A rubber bellows closes the opening round a mower's height-adjustable blade motor. Its upper flange has to be held against the flat underside of the chassis so that hose water stays out. Design what holds it.

Datum is the chassis underside and the motor's axis. The rubber flange is 124 mm across and 1.6 mm thick, with a bead 0.5 mm high on its upper face at 116 mm diameter. Below it the pleats reach 103.2 mm diameter and move up and down. The chassis has six pilots for 2.9 mm screws on a 134 mm circle. The cutter's guard rises to 15 mm below the underside at its highest.

The seal must be even all the way round and must not depend on how hard someone drives the screws. Grass, water and grit. We build 8,000 mowers a year, with one each.

The seal mustn't depend on screw torque, so the ring has to stop on the chassis itself. I make it 144 mm across and 4 mm thick, with its outer land flat on the underside and the screws through that land.

Inside the land is a recess 1.6 mm deep and 126 mm across. Flange and bead together are 2.1 mm, so tightening squeezes the rubber there by 0.5 mm, a quarter, and then the ring is home. The recess is 2 mm wider than the flange, which gives the rubber somewhere to go.

The hole is 106 mm across and clears the pleats by 1.4 mm a side. With 4 mm of ring and the screw heads below it, more than 8 mm remains to the guard.

Six screws leave 67 mm spans that must not bow under the rubber's push. Glass-filled nylon is stiff enough at this thickness, and it doesn't rust under wet grass as a steel ring could.

The model, in FreeCAD:

```python
"""Bellows ring. From the chassis underside, on which it stops; it squeezes the bellows' bead by a quarter."""

import math
import FreeCAD as App
import Part
from FreeCAD import Vector

SMALL = 2.9  # thread-forming screws
CLEAR = {SMALL: 3.3}


def polar(r, angle):
    return r * math.cos(math.radians(angle)), r * math.sin(math.radians(angle))


def circle_of(r, count, first=0):
    return [polar(r, first + 360 * k / count) for k in range(count)]


RING_SCREWS = circle_of(67, 6, 30)


def turned(*profile):
    """A profile of corners (r, z), revolved about z."""
    points = [Vector(r, 0, z) for r, z in profile]
    face = Part.Face(Part.makePolygon(points + points[:1]))
    return face.revolve(Vector(0, 0, 0), Vector(0, 0, 1), 360)


ring = turned((53, -1.6), (63, -1.6), (63.1, 0), (72, 0), (71.9, -4), (53.1, -4))
holes = [Part.makeCylinder(CLEAR[SMALL] / 2, 6, Vector(x, y, -5)) for x, y in RING_SCREWS]

result = ring.cut(holes)
Part.show(result)
```
